This part binds two battery cells to their circuit board, insulates them, and is what a hand grips to pull the battery off its plug with up to 40 N. We make 50,000 a year.

Datum: the board's top, at the cells' mid-length.
- The board is 34 mm wide, 1.6 mm thick, and longer than the cells at both ends.
- The cells are 18.4 mm across and 65 mm long, with axes 9.3 mm to each side and 10 mm up. Metal strip and card add 0.6 mm at each end.
- Live tabs enter the board 35.5 mm to the front and must be covered.
- The strap that joins the cells is live too and must be covered. Its tail, 4 mm wide, is soldered to the board in the middle at the rear, out to 38.7 mm, on a land that ends at 39.2 mm.
- Keep clear: a capacitor, 10 mm across, centred 47.7 mm to the front; a screw head, 6.3 mm across, 44.5 mm to the rear, with a 5.4 mm standoff under it; two more such screws 55.5 mm to the front.

The whole must pass between guides 40 mm apart. Cells may reach 60 °C.

A tube that shrinks in hot air wraps cells and board in one step and pulls them together without fasteners. I choose white PVC, about 0.22 mm thick once shrunk. The pack then measures 37.7 mm across its shoulders, inside the 40 mm guides.

The girth to cover is about 105 mm. Tube that is 57 mm wide when flat gives 114 mm, so it slips on easily and still closes tight.

The tube is cut square. Under the board its ends stay straight, 46.6 mm to the front and 40.6 mm to the rear, which clears the rear standoff by 1.2 mm. Above, the cells draw the film back and down to the board. The front mouth lies about 41 mm out in the middle, still well past the live tabs and 1.7 mm behind the capacitor. A tube 2 mm longer at the front would bring it to 42.5 mm, only 0.2 mm behind the capacitor, closer than a shrunk rim can be held. The rear mouth runs from 36 mm in the middle to about 40 mm at the edges, short of the screw head. Both mouths stay open, so this is no seal.

The rear mouth leaves the last 3.2 mm of the live strap and its land bare, about 2 mm from the steel screw head, where a driver or a dropped screw could short a cell. A longer sleeve would be caught between the board and the standoff. So before the sleeve goes on, polyimide tape 10 mm wide covers the strap's tail and land, from 34 to 40 mm to the rear: it starts 2 mm under the film and ends 0.8 mm past the land. The tape is a piece of its own, so the model below shows only the tube.

The part in FreeCAD (millimetres):

```python
"""Sleeve. On top the rim is drawn back by the cells; under the board it stays straight"""

import math
import FreeCAD as App
import Part
from FreeCAD import Vector

BOARD_W = 34
BOARD_T = 1.6
CELL_D = 18.4
CELL_L = 65
PAD_T = 1
PAD_SINK = 0.2
SEPARATOR_T = 0.2  # tape that joins and insulates the two cans
CELL_ROOM = CELL_D + SEPARATOR_T  # from axis to axis
CELL_X = CELL_ROOM / 2
CELL_UP = PAD_T - PAD_SINK + CELL_D / 2  # axis above the board
FILM, SLEEVE_PLAY = 0.22, 0.02  # mean thickness once shrunk; the film really lies tight on the cells, thicker and creased at its ends
FRONT_ROWS = [(0, 0, CELL_X), (1.5, 0.5, 9), (3.5, 2.8, 8.3), (5.5, 6.5, 7.2), (7.5, 11, 5.8), (9.5, 15, 4.4), (12, 17.8, 3), (14, 18.7, 2)]
REAR_ROWS = [(0, 0, CELL_X), (0.9, 0.5, 9), (1.8, 2.8, 8.4), (2.6, 6.5, 7.5), (3.4, 11, 6.4), (4.3, 15, 5), (5.6, 17.8, 3.6), (8, 18.7, 2.5)]
FRONT_MOUTH, REAR_MOUTH = (-41, -46), (36, 40)  # y of the rim: in the middle, at the board's edges
# Polyimide tape, put on before the sleeve, covers the live strap's tail and land past the rear mouth


def sleeve_section(y, drop, x, grow):
    """The film lies under the board, round its edges, and taut over two round shoulders; z = 0 is the board's top."""
    r, half, z = CELL_ROOM / 2 + grow, BOARD_W / 2 + grow, CELL_UP - drop
    edge_x, edge_z = half - x, grow - z
    angle = math.atan2(edge_z, edge_x) + math.acos(r / math.hypot(edge_x, edge_z))
    middle = (angle + math.pi / 2) / 2
    start_x, start_z = x + r * math.cos(angle), z + r * math.sin(angle)
    middle_x, middle_z = x + r * math.cos(middle), z + r * math.sin(middle)
    bottom_left = Vector(-half, y, -BOARD_T - grow)
    bottom_right = Vector(half, y, -BOARD_T - grow)
    edge_right, edge_left = Vector(half, y, grow), Vector(-half, y, grow)
    start_right, start_left = Vector(start_x, y, start_z), Vector(-start_x, y, start_z)
    top_right, top_left = Vector(x, y, z + r), Vector(-x, y, z + r)
    curves = [
        Part.LineSegment(bottom_left, bottom_right),
        Part.LineSegment(bottom_right, edge_right),
        Part.LineSegment(edge_right, start_right),
        Part.Arc(start_right, Vector(middle_x, y, middle_z), top_right),
        Part.LineSegment(top_right, top_left),
        Part.Arc(top_left, Vector(-middle_x, y, middle_z), start_left),
        Part.LineSegment(start_left, edge_left),
        Part.LineSegment(edge_left, bottom_left),
    ]
    return Part.Wire([curve.toShape() for curve in curves])


def sleeve_body(grow):
    start = CELL_L / 2 + 0.6 * grow
    body = Part.Face(sleeve_section(-start, 0, CELL_X, grow)).extrude(Vector(0, 2 * start, 0))
    for way, rows in ((-1, FRONT_ROWS), (1, REAR_ROWS)):
        wires = [sleeve_section(way * (start + d), drop, x, grow) for d, drop, x in rows]
        loft = Part.makeLoft(wires, True, False, False, 8)
        # joins the flat spline faces of the loft to the planes of the straight part
        merger = Part.ShapeUpgrade.UnifySameDomain(body.fuse(loft), True, True, True)
        merger.build()
        body = merger.shape()
    return body


half = BOARD_W / 2 + 1
result = sleeve_body(SLEEVE_PLAY + FILM).cut(sleeve_body(SLEEVE_PLAY))
for middle, side in (FRONT_MOUTH, REAR_MOUTH):
    left, right = Vector(-half, side, -BOARD_T), Vector(half, side, -BOARD_T)
    rim = Part.Arc(left, Vector(0, middle, -BOARD_T), right).toShape()
    outside = Part.makePolygon([
        right,
        Vector(half, 2 * side, -BOARD_T),
        Vector(-half, 2 * side, -BOARD_T),
        left,
    ])
    mouth = Part.Face(Part.Wire([rim] + outside.Edges)).extrude(Vector(0, 0, 2 * CELL_D))
    result = result.cut(mouth)

Part.show(result)
```
